- Shell of a robot's wrist joint, for motor, gear and board; 6,000 a year, IP54.
- Datum: joint axis Z, output toward -Z; side port along +X.
- Port: fits a Ø65.96 spigot that reaches 3.7 mm either side of X 76.3 and ends at a shoulder. Eight radial M3 threads lie at X 76.3, every 45° from +Z. A rubber ring, 8 mm wide, grips Ø72.4 over them. Three Ø1.8 wires pass through the port to the board.
- Gear: flange Ø69.96 against Z -21.5, 11 mm thick; six M3x16 at radius 31.5, from 30° every 60°; Ø3 pin at 180°.
- Shaft seal: Ø26 x 4, from Z -20.
- Stator: Ø50, Z -13 to -5, with 3.5 mm end turns.
- Rear plate: Ø49.9 spigot, rests at Z 1; M3 studs at radius 30, at 60°, 180° and 300°.
- Next link's ring runs at Z -46.
- Lid: rim Ø78.6; its foam gasket, Ø75.2 over Ø69.2 seen along Z, lies on a plane tilted 22° through Z 25, high at the port.
- Load: 36 Nm about the port's axis.

Three rooms open in three directions: motor and board upward, gear downward, port sideways. That suits a die casting in A380 with three slides, each room drafted by 1.5° or a little less. Seats, port and threads are machined afterwards, and the outside is powder-coated.

A 3.5 mm web between gear and motor carries both. The stator sits in a sleeve 3 mm thick, tied to the outer wall by the screw bosses. That wall is 3.6 mm thick at the web and thins with the draft to about 2.5 mm at the highest rim.

The port breaks into the barrel only above the web, so the gear's grease stays away from the wires.

Its collar, Ø72.4 over Ø66, slips over the spigot. Eight countersunk M3 screws share the torque: 36 / (8 x 0.033) = 136 N each, with their heads below the rubber ring. Barrel and port blend with a radius of 6 mm in the crotch and 22 mm at the flanks.

CAD program (build123d, mm):

```python
"""Wrist 2 housing."""

import math
from dataclasses import dataclass, replace
from functools import cache
from build123d import *
from build123d.topology.shape_core import SkipClean
from build123d.topology.three_d import BRepFilletAPI_MakeFillet

WRIST_OFFSET = 133.3
WRIST_LENGTH = 99.7
UPPER_ARM_OFFSET, FOREARM_OFFSET = 138, 7
LEAD_IN = 0.4
SEAM_SLOPE = 22
MOUTH_EDGE = 0.5
CAST_DRAFT, CAST_STOCK = 1.5, 0.5
POST_LOW = 22
POST_MID = 8
BOARD_T = 1.6
GUIDE_T = 1
HUB_H = 5.5
BRAKE_SEAT = 8.3
WASHER_T = 1
STAR_T = 1
CLUTCH_GAP = 6.2
READ_GAP = 2.5
SEAL_W = 4
SEAL_LEDGE = 1
PILOT_STEP = 1
MOTOR_AIR = 1  # under the stator's end turns, and between the shaft's collar and its seal
STEADY_FLANGE = (0.75, 0.8)
HOLDER_ROOM = 3
DOWEL_D, DOWEL_L, DOWEL_PRESS = 3, 8, 0.02
PITCH = {2.5: 0.45, 3: 0.5, 4: 0.7, 5: 0.8, 6: 1, 8: 1.25, 16: 1.5}
CLEAR = {3: 3.4, 4: 4.5, 5: 5.5, 6: 6.6, 8: 9}


@dataclass(frozen=True)
class Size:
    """A joint module. Origin: where its axis meets that of its side port; lid at +Z, output at -Z, port along +X."""
    name: str
    r: float  # barrel
    out: float  # to the output seam
    port: float  # to the port seam
    band: float  # width of the flat ring
    blend: tuple  # barrel to port: in the crotch, at the flanks
    rim: float  # lid seam, on the axis
    rim_h: float
    top: float  # lid top, on the axis
    shoulder: float
    post_r: float
    posts: tuple
    post_top: float
    room_r: float  # from here on the inside
    web: tuple
    boss_top: float
    sleeve: float
    screw: tuple  # gear and flange screws: size, length
    gear_r: float
    gear_seat: float
    gear_bolts: tuple  # radius, count
    hat: tuple  # flexspline flange: inner radius, thickness
    race: tuple  # crossed roller bearing: radius, width
    spline: tuple  # circular spline: pitch radius, outer radius, from, to
    out_bolts: tuple  # radius, count, grip
    bearing: tuple  # name, bore, outside, width
    preload: tuple  # the bearings' wave spring: width, thickness, free height
    seal: tuple  # bore, outside
    shaft: tuple  # diameters: bore, cam seat, collar, rotor seat, brake seat
    discs: tuple  # clutch springs: outside, bore, thickness, free height, how many nest in a pack
    clip: tuple  # DIN 471: groove, thickness, width, lug
    tube: tuple  # outside, bore
    steady: tuple  # flanged bearing at the tube's top: name, bore, outside, width
    stator: tuple  # outside, bore, stack from, to, end turns
    plate: tuple  # rear plate: from, to, flat at x, hub radius
    pin_at: tuple  # brake pin: radius, angle
    star: tuple  # spokes, hub radius, a spoke's width at the hub and at the tip, root radius
    lead_at: tuple  # motor leads: radius at the stator, at the plug, angle
    lead_d: float
    power_plug: str
    motor_plug: str
    ring_r: float
    plug_r: float
    guide_r: float
    guide_slots: tuple
    grommet: tuple  # length, holes
    torque: tuple  # rated, peak

    mouth = property(lambda s: -s.out + s.band / 2)
    plate_r = property(lambda s: s.room_r - 0.2)
    board_r = property(lambda s: s.post_r + 3.6)
    hub_z = property(lambda s: s.plate[1] + HUB_H)
    seal_z = property(lambda s: s.web[0] + SEAL_LEDGE)
    seal_top = property(lambda s: s.seal_z + SEAL_W + LEAD_IN)
    collar_z = property(lambda s: s.seal_z + SEAL_W + MOTOR_AIR)
    motor_floor = property(lambda s: s.stator[2] - s.stator[4] - MOTOR_AIR)
    star_z = property(lambda s: s.plate[1] + BRAKE_SEAT + WASHER_T)
    ring_z = property(lambda s: s.star_z + STAR_T + WASHER_T + CLUTCH_GAP)
    board_z = property(lambda s: s.plate[1] + POST_LOW)
    out_ring_z = property(lambda s: s.board_z + BOARD_T + READ_GAP)
    guide_z = property(lambda s: s.board_z + BOARD_T + POST_MID)
    steady_z = property(lambda s: s.guide_z - STEADY_FLANGE[1])
    lid_z = property(lambda s: s.guide_z + GUIDE_T + s.post_top)
    holder_top = property(lambda s: s.guide_z + GUIDE_T + HOLDER_ROOM + s.grommet[0])
    pilot_r = property(lambda s: s.spline[0] + PILOT_STEP)
    pilot_top = property(lambda s: s.spline[2] + 2)
    front_z = property(lambda s: s.pilot_top - s.bearing[3])
    o_ring_z = property(lambda s: s.front_z + s.bearing[3] / 2)
    o_ring_bore = property(lambda s: s.bearing[2] - 0.5)
    cam_flat = property(lambda s: s.bearing[1] / 2 + 0.1)
    race_z = property(lambda s: s.gear_seat - s.hat[1] - s.race[1])
    clamped = property(lambda s: s.name == "Large")
    face = property(lambda s: -s.out + (RECESS if s.clamped else -COLLAR))
    tube_z = property(lambda s: (s.face + 1, s.steady_z + s.steady[3] + 0.3))
    clutch_r = property(lambda s: s.discs[0] / 2 + 0.2)
    spacer_z = property(lambda s: (s.plate[0] + s.bearing[3], s.star_z - WASHER_T))
    step_z = property(lambda s: s.spacer_z[1] - 0.5)
    gear_angles = property(lambda s: [s.posts[0] + a for a in spaced(s.gear_bolts[1])])


LARGE = Size("Large", r=57.5, out=71, port=UPPER_ARM_OFFSET - 71, band=13, blend=(6, 30), rim=35, rim_h=6, top=68, shoulder=13,
             post_r=50, posts=(45, 135, 225, 315), post_top=12, room_r=53.3, web=(-25.5, -21.5), boss_top=-13, sleeve=3.5, screw=(4, 25),
             gear_r=53, gear_seat=-26, gear_bolts=(48.5, 12), hat=(44, 3), race=(41, 15), spline=(31.3, 42, -58, -46), out_bolts=(35.5, 16, 7),
             bearing=("6805", 25, 37, 7), preload=(3, 0.5, 2.8), seal=(30, 40), shaft=(19, 27, 32, 28, 22), discs=(34.6, 22.4, 0.5, 1.2, 3), clip=(21, 1.2, 2.8, 4.2),
             tube=(18, 15), steady=("F6703ZZ", 17, 23, 4), stator=(85, 55, -18.5, 1.5, 3.5), plate=(7, 11, 46, 36), pin_at=(28, 180), star=(3, 15, 8.5, 2.4, 10),
             lead_at=(36, 38, 90), lead_d=2, power_plug="Power plug", motor_plug="Motor plug",
             ring_r=19, plug_r=41, guide_r=32, guide_slots=(17, 22, 27), grommet=(6, 1.7), torque=(108, 150))
SMALL = Size("Small", r=38, out=50, port=WRIST_LENGTH - 50, band=8, blend=(6, 22), rim=25, rim_h=5, top=56.5, shoulder=11,
             post_r=30, posts=(60, 180, 300), post_top=10, room_r=34.4, web=(-21, -17.5), boss_top=-11.5, sleeve=3, screw=(3, 16),
             gear_r=35, gear_seat=-21.5, gear_bolts=(31.5, 6), hat=(28, 2), race=(26, 9), spline=(17.8, 26, -42, -34.5), out_bolts=(22, 8, 4.5),
             bearing=("6803", 17, 26, 5), preload=(2.2, 0.4, 2.2), seal=(20, 26), shaft=(11.2, 18, 22, 19, 14), discs=(23.7, 14.3, 0.4, 0.9, 1), clip=(13.4, 1, 2.1, 3.5),
             tube=(10.5, 8), steady=("F6700ZZ", 10, 15, 4), stator=(50, 30, -13, -5, 3.5), plate=(1, 4.5, 28, 26.8), pin_at=(20, 240), star=(3, 10.5, 5.5, 2, 6),
             lead_at=(21, 24.5, 90), lead_d=1.3, power_plug="Wrist power plug", motor_plug="Wrist motor plug",
             ring_r=13, plug_r=26, guide_r=18.5, guide_slots=(11, 15.5), grommet=(4, 1.5), torque=(14, 28))
SMALL_LONG = replace(SMALL, port=WRIST_OFFSET - FOREARM_OFFSET - SMALL.out)  # wrist 2 has a longer port
EAR = (47, 53.5, 3)  # pockets round the large port: from, to, rib
FLANK = 30
HOLLOW = 1.5
RECESS = 0.8
INDEX = 3
INDEX_PIN, INDEX_SUNK, INDEX_WAY, LEDGE = (3, 10), 4, 4, 3  # off its keyway the pin holds the flanges too far apart for the clamp
LIP_T, LIP_H, NECK_WALL, ROOT_R = 3, 2.5, 3, 1
WEDGE_END = LIP_T + LIP_H * math.tan(math.radians(FLANK))
WEAR_SEAT = 0.9
COLLAR = 3.7
COLLAR_R = 36.2
SPIGOT_R = 33
RADIAL_SCREWS = 8
SUNK_D = 5.6
SUNK = 0.15


@dataclass(frozen=True)
class Seam:
    r: float
    teeth: int

    lip = property(lambda s: s.r - 12)
    neck = property(lambda s: s.lip - LIP_H)
    bore = property(lambda s: s.neck - NECK_WALL)
    ledge = property(lambda s: s.bore - LEDGE)
    clamp_r = property(lambda s: s.r - 1)
    screw_r = property(lambda s: s.r - 6.5)


WIDE = Seam(LARGE.r, 16)
HALF_BAND = LARGE.band / 2
ELBOW_NECK = 10


def tan(degrees):
    return math.tan(math.radians(degrees))


def polar(r, angle, z=0):
    return (r * math.cos(math.radians(angle)), r * math.sin(math.radians(angle)), z)


def spaced(count):
    """Angles of a ring of holes that straddles the X axis."""
    return [(k + 0.5) * 360 / count for k in range(count)]


def frame(origin, x, z):
    return Location(Plane(origin, x_dir=x, z_dir=z))


def side_port(x):
    return frame((x, 0, 0), (0, 0, 1), (1, 0, 0))


def radial(r, angle, z):
    return Rot(0, 0, angle) * Pos(0, 0, z) * side_port(r)


def under(point):
    return Pos(*point) * Rot(180, 0, 0)


def corners(points):
    """A closed outline of (x, y), (x, y, chamfer) and (x, y, -radius), as (point, centre of the arc that ends there)."""
    out = []
    for k, p in enumerate(points):
        at = Vector(p[:2])
        if len(p) == 2:
            out.append((at, None))
            continue
        a, b = ((Vector(q[:2]) - at).normalized() for q in (points[k - 1], points[(k + 1) % len(points)]))
        half = math.acos(a.dot(b)) / 2
        leg = p[2] if p[2] > 0 else -p[2] / math.tan(half)
        out += [(at + a * leg, None), (at + b * leg, None if p[2] > 0 else at - (a + b).normalized() * p[2] / math.sin(half))]
    return out


def outline(points, plane=Plane.XZ):
    """The face inside such an outline; on XZ it is the half section of a round piece."""
    nodes, edges = corners(points), []
    for (a, _), (b, centre) in zip(nodes[-1:] + nodes, nodes):
        if centre is None:
            edges.append(Edge.make_line(a, b))
        else:
            edges.append(Edge.make_three_point_arc(a, centre + ((a + b) / 2 - centre).normalized() * (a - centre).length, b))
    return plane * Face(Wire(edges))


def drill(places, d, depth, sink=0):
    """Drilled holes along -Z of each place, depth to the end of the full diameter."""
    mouth = [(d / 2, (d - sink) / 2), (sink / 2 + 0.5, 0.5), (0, 0.5)] if sink else [(d / 2, 0), (0, 0)]
    tool = Solid.revolve(outline([(0, -depth - d / 2 / tan(59)), (d / 2, -depth), *mouth]), 360, Axis.Z)
    add([place * tool for place in places], mode=Mode.SUBTRACT)


def pocket(places, d, depth, above=0):
    """Flat-bottomed or through holes along -Z of each place."""
    add([place * Solid.make_cylinder(d / 2, depth + above, Plane.XY.offset(-depth)) for place in places], mode=Mode.SUBTRACT)


def tap_depths(d, engaged):
    """Depths of thread and core hole for a screw that goes in so far."""
    return engaged + 2 * PITCH[d], engaged + 4 * PITCH[d]


def tap(places, d, engaged):
    thread, core = tap_depths(d, engaged)
    drill(places, d - PITCH[d], core)
    pocket(places, d, thread)


def shifted(points, z, way=1):
    """An outline's points, with their chamfers and radii, laid off from a height upward (1) or downward (-1)."""
    return [(r, z + way * along, *edge) for r, along, *edge in points]


def vee_flange(seam, start):
    """Outside of a clamp flange, from its face into the piece; the seam is at z = 0."""
    return [(seam.lip, start), (seam.lip, LIP_T), (seam.neck, WEDGE_END, -ROOT_R), (seam.neck, HALF_BAND, -ROOT_R)]


def vees(seam):
    """Radial V prisms that point to -Z from the seam; the first is wider and clocks the pair."""
    prisms, start = [], seam.neck - ELBOW_NECK - 1
    for k in range(seam.teeth):
        flat, half = (INDEX / 2 if k == 0 else 0), (HOLLOW + 1) / tan(FLANK)
        tip = [(-flat, -HOLLOW), (flat, -HOLLOW)] if flat else [(0, -HOLLOW)]
        section = outline([*tip, (flat + half, 1), (-flat - half, 1)], Plane.YZ.offset(start))
        prisms.append(Rot(0, 0, k * 360 / seam.teeth) * Solid.extrude(section, (seam.lip + 1 - start, 0, 0)))
    return prisms


INDEX_DEPTH = INDEX_PIN[1] - INDEX_SUNK - RECESS + 0.5


def hollows(seam, place):
    """The hollows for the teeth, and the keyway for the index pin."""
    add([place * vee for vee in vees(seam)], mode=Mode.SUBTRACT)
    pocket([place * Pos(seam.bore, 0, 0)], INDEX_WAY, INDEX_DEPTH)


def radial_places(r, z=0):
    return [radial(r, a + 180 / RADIAL_SCREWS, z) for a in spaced(RADIAL_SCREWS)]


def slanted(z, slope=SEAM_SLOPE):
    return Plane(Pos(0, 0, z) * Rot(0, -slope, 0))


def blended_tee(s):
    """Barrel and port, blended tightly in the crotch and broadly at the flanks."""
    long, port_r = 2 * s.port, s.r - 0.5
    quarters = Wire([Edge.make_circle(port_r, Plane.YZ, a, a + 90) for a in range(0, 360, 90)])
    with SkipClean():
        tee = Solid.make_cylinder(s.r, 2 * long, Plane((0, 0, -long), x_dir=(-1, 0, 0))).fuse(Solid.extrude(Face(quarters), (long, 0, 0)))
    crease = tee.edges().filter_by(GeomType.BSPLINE)
    blend = BRepFilletAPI_MakeFillet(tee.wrapped)
    blend.Add(crease[0].wrapped)
    for corner in crease.vertices():
        blend.SetRadius(s.blend[abs(corner.Y) > 1], 1, corner.wrapped)
    return Compound(blend.Shape()).solid()


def port_end(s):
    """Where the finished port ends, its outside radius there, and its bore."""
    return (s.port, WIDE.lip, WIDE.bore) if s.clamped else (s.port + COLLAR, COLLAR_R, SPIGOT_R)


def port_spigot(s):
    """The drafted stub from which the port's flange or collar is cut."""
    (end, r, _), root = port_end(s), s.port - s.band / 2
    long = end + CAST_STOCK - root
    return Solid.make_cone(r + 0.3 + long * tan(2), r + 0.3, long, Plane.YZ.offset(root))


@cache
def housing_outside(s):
    with BuildPart() as part:
        add(blended_tee(s))
        split(bisect_by=slanted(s.rim), keep=Keep.BOTTOM)
        split(bisect_by=Plane.XY.offset(s.mouth - CAST_STOCK))
        split(bisect_by=Plane.YZ.offset(s.port - s.band / 2 + CAST_STOCK), keep=Keep.BOTTOM)
        add(port_spigot(s))
    return part.part


@cache
def housing_cores(s):
    """The rooms that the die's three slides leave: motor and boards, gear, side port.."""
    slope, (web0, web1), high = tan(CAST_DRAFT), s.web, s.top
    sleeve_top, bore = s.plate[0] + CAST_STOCK, s.stator[0] / 2 - CAST_STOCK
    sleeve_r, lean, seal_r = s.stator[0] / 2 + s.sleeve, (sleeve_top - web1) * slope, s.seal[1] / 2 - CAST_STOCK
    wall = [(s.room_r, web1), (s.room_r + (high - web1) * tan(1.1), high), (0, high)]
    ledge = s.seal_z + CAST_STOCK
    boss = [(seal_r - 1.5, web0), (seal_r - 1.4, ledge), (seal_r - 0.2, ledge), (seal_r, s.seal_top), (seal_r + 2.5, s.seal_top), (seal_r + 2.7, s.motor_floor, *[-1] * s.clamped)]
    with BuildPart() as motor:
        revolve(outline([(0, web0), *boss, (bore - lean, s.motor_floor, -1), (bore, sleeve_top), (sleeve_r, sleeve_top),
                         (sleeve_r + lean, web1), *wall]), Axis.Z)
        for angles, top, half in ((s.posts, sleeve_top, 3), (s.gear_angles, s.boss_top, s.screw[0])):
            foot = half + (top - web1 + 1) * slope
            for a in angles:
                extrude(Rot(0, 0, a) * outline([(-foot, web1 - 1), (foot, web1 - 1), (half, top), (-half, top)], Plane.YZ.offset(sleeve_r - 1)),
                        s.r - sleeve_r, dir=polar(1, a), mode=Mode.SUBTRACT)
    low, seat, mouth_r = s.mouth - CAST_STOCK, s.gear_seat - CAST_STOCK, s.gear_r - CAST_STOCK
    with BuildPart() as gear:
        revolve(outline([(0, low), (mouth_r, low), (mouth_r - (seat - low) * slope, seat, -1), (s.hat[0], seat), (s.hat[0] - 1, web0), (0, web0)]), Axis.Z)
    end, _, port_r = port_end(s)
    end, port_r, shoulder = end + CAST_STOCK, port_r - (0 if s.clamped else CAST_STOCK), s.port - s.band / 2 + CAST_STOCK
    with BuildPart() as port:
        revolve(outline([(0, 0), (end, 0), (end, port_r), (0, port_r - end * slope)]), Axis.X)
        revolve(outline([(0, low), (s.r, low), (s.r, web1 - 0.2), *wall]).rotate(Axis.Z, 180), Axis.Z, mode=Mode.SUBTRACT)
    if not s.clamped:
        return motor.part, gear.part, port.part
    with BuildPart() as ears:
        revolve(outline([(0, EAR[0] + shoulder * slope), (shoulder, EAR[0]), (shoulder, EAR[1]), (0, EAR[1] - shoulder * slope)]), Axis.X)
        Cylinder(s.r, 4 * s.r, rotation=(0, 0, 180), mode=Mode.SUBTRACT)
        rib = [(0, -EAR[2] / 2 - shoulder * slope), (shoulder + 1, -EAR[2] / 2), (shoulder + 1, EAR[2] / 2), (0, EAR[2] / 2 + shoulder * slope)]
        for a in (0, 60, 120):
            extrude(Rot(a, 0, 0) * outline(rib, Plane.XY), s.r, both=True, mode=Mode.SUBTRACT)
    return motor.part, gear.part, Compound([*port.solids(), *ears.solids()])


def gear_bore_section(s):
    edge = [(s.r + 1, s.mouth + MOUTH_EDGE), (s.r + 0.2, s.mouth + MOUTH_EDGE + 0.2), (s.r - MOUTH_EDGE, s.mouth)]
    recess = [(WIDE.clamp_r, s.mouth), (WIDE.clamp_r, s.mouth + WEAR_SEAT)] * s.clamped
    return [(0, s.mouth - 2), (s.r + 1, s.mouth - 2), *edge, *recess, (s.gear_r, s.mouth + WEAR_SEAT * s.clamped, LEAD_IN), (s.gear_r, s.gear_seat), (0, s.gear_seat)]


def motor_bore_section(s):
    """The shaft seal goes in from the motor's side, like the shaft, and stops on a ledge."""
    seal, stator = s.seal[1] / 2, s.stator[0] / 2
    return [(0, s.seal_z), (seal, s.seal_z), (seal, s.seal_top - LEAD_IN), (seal + 1, s.seal_top + 1 - LEAD_IN), (seal + 1, s.stator[2]), (stator, s.stator[2]),
            (stator, s.plate[0], LEAD_IN), (s.room_r, s.plate[0]), (s.room_r, s.plate[0] + 2), (0, s.plate[0] + 2)]


def gear_grip(s):
    return s.hat[1] + s.race[1]


POST_STUD = {POST_LOW: 10, POST_MID: 6, LARGE.post_top: 6, SMALL.post_top: 6}


@cache
def make_housing(s):
    port, half = side_port(s.port), s.band / 2
    with BuildPart() as part:
        add(housing_outside(s))
        for core in housing_cores(s):
            add(core.solids(), mode=Mode.SUBTRACT)
        revolve(outline(gear_bore_section(s)), Axis.Z, mode=Mode.SUBTRACT)
        revolve(outline(motor_bore_section(s)), Axis.Z, mode=Mode.SUBTRACT)
        tap([under(polar(s.gear_bolts[0], a, s.gear_seat)) for a in s.gear_angles], s.screw[0], s.screw[1] - gear_grip(s))
        drill([under(polar(s.gear_bolts[0], s.posts[1], s.gear_seat))], DOWEL_D - DOWEL_PRESS, DOWEL_L / 2 + 1)
        tap([Pos(polar(s.post_r, a, s.plate[0])) for a in s.posts], 3, POST_STUD[POST_LOW] - s.plate[1] + s.plate[0])
        if s.clamped:
            flange = shifted(vee_flange(WIDE, 0), 0, -1)
            revolve(port * outline([(0, 0), *flange, (s.r + 4, -half), (s.r + 4, 2), (0, 2)]), Axis.X, mode=Mode.SUBTRACT)
            hollows(WIDE, port)
        else:
            revolve(port * outline([(0, -half - 0.5), (SPIGOT_R, -half - 0.5), (SPIGOT_R, COLLAR, LEAD_IN), (COLLAR_R, COLLAR), (COLLAR_R, -half),
                                    (s.r + 2, -half), (s.r + 2, COLLAR + 2), (0, COLLAR + 2)]), Axis.X, mode=Mode.SUBTRACT)
            drill([port * p for p in radial_places(COLLAR_R)], CLEAR[3], 5, sink=SUNK_D + 2 * SUNK)
    return part.part


result = make_housing(SMALL_LONG)
```
